Across the top of a stacker's moving mast stage, this part ties the two channel rails together and is what the lift cylinders raise them by. The rails' webs are 650 mm apart inside, with 90 mm between their flanges. Measured from the middle, a cylinder yoke bolts up from below at 240 mm on each side, with four M8 screws on an 82 × 56 mm pattern that reach 15 mm above the yoke.

Each yoke normally pushes up with only 0.5 kN, since it carries the chain load itself. If the mast jams, it pushes with 17.6 kN. Rollers come to within 48 mm of the rails' top ends. The truck is built 120 times a year.

The jammed mast decides the thickness. Each yoke then pushes 85 mm from its rail, which gives 17.6 kN × 85 mm = 1.5 kN m. Through a pair of screw holes, 72 mm of the 88 mm width is left, so a 20 mm plate sees 1.5 million / 4,800 = about 312 MPa, just under the yield of S355. A 16 mm plate would reach 487 MPa and bend.

The plate is 650 mm long to meet both webs and 88 mm wide, so it drops between the flanges with 1 mm on each side for welding. The eight holes are tapped M8 right through. The screws then fill 15 mm of thread and need no nuts on top. The outline is laser-cut; the holes, narrow for so thick a plate, are drilled before tapping.

The model, in OpenSCAD:

```openscad
// Mast head.

$fn = 96;

RAIL_WALL = 15;
INNER_X = 340;
MAST_HEAD_T = 20;
MAST_HEAD_D = 88;
CHAIN_X = 240;
YOKE_SCREWS = [82, 56];
SIDES = [-1, 1];
eps = 0.1;

// The corners of a rectangle.
function grid(size, centre = [0, 0]) =
    [for (a = SIDES, b = SIDES) centre + [a * size[0] / 2, b * size[1] / 2]];

// A plate on the floor, its upright edges rounded by r.
module block(size, r) {
    linear_extrude(size[2])
        offset(r)
            square([size[0] - 2 * r, size[1] - 2 * r], center = true);
}

module holes(d, at, depth) {
    for (p = at)
        translate([p[0], p[1], -eps])
            cylinder(d = d, h = depth + 2 * eps);
}

YOKE_BOLTS = [for (s = SIDES) each grid(YOKE_SCREWS, [s * CHAIN_X, 0])];

difference() {
    block([2 * (INNER_X - RAIL_WALL), MAST_HEAD_D, MAST_HEAD_T], r = 3);
    holes(8, YOKE_BOLTS, MAST_HEAD_T);
}
```
